- Job: shows an inductive switch that a lifting carriage has run past the bottom of its stroke.
- It hangs from the underside of the carriage's steel end plate, flush with that plate's 6.35 mm edge. The switch looks at this edge from 3 mm away.
- Heights from the top of the table below: the underside is at 81 mm at the stroke's end, and at 20 mm when the buffers are fully squeezed.
- The switch must trip 12 mm past the stroke's end and stay tripped down to the lowest point.
- Switch: 18 mm face, 8 mm range, rated on a steel target 24 mm square. Its axis can be set from 16 to 46 mm above the table.
- The table has an opening of 42 x 14.8 mm below the flag.
- No load but its own shaking. 200 a year.

The length follows from two moments. At the trip point the underside is 69 mm above the table, and the flag's tip must then be level with the switch's axis. At the lowest point the underside is at 20 mm, and steel must still face the switch. A short flag would want the switch high, and the flag would have dropped past it by then. At 50 mm long the switch sits at 19 mm. At the lowest point the flag covers the lower half of its face and the end plate's flush edge faces most of the upper half.

The width is 32 mm: 4 mm more on each side than the rated target, and 5 mm clear on each side in the table's opening. I cut it by laser from 4.76 mm mild steel, weld it on and coat it with the cage. The two lower corners are rounded to 3 mm.

The part in OpenSCAD (millimetres):

```openscad
// Cage flag.
// Hangs under the cage, for the low overtravel switch to see.

$fn = 96;

HEAVY = 4.76;
FLAG_W = 32;
CAGE_FLAG = 50;
CORNER_R = 3;

module cage_flag() {
    linear_extrude(HEAVY)
        hull() {
            // square top edge
            translate([-FLAG_W / 2, -CORNER_R])
                square([FLAG_W, CORNER_R]);
            // rounded bottom corners
            for (side = [-1, 1])
                translate([side * (FLAG_W / 2 - CORNER_R), -CAGE_FLAG + CORNER_R])
                    circle(CORNER_R);
        }
}

cage_flag();
```
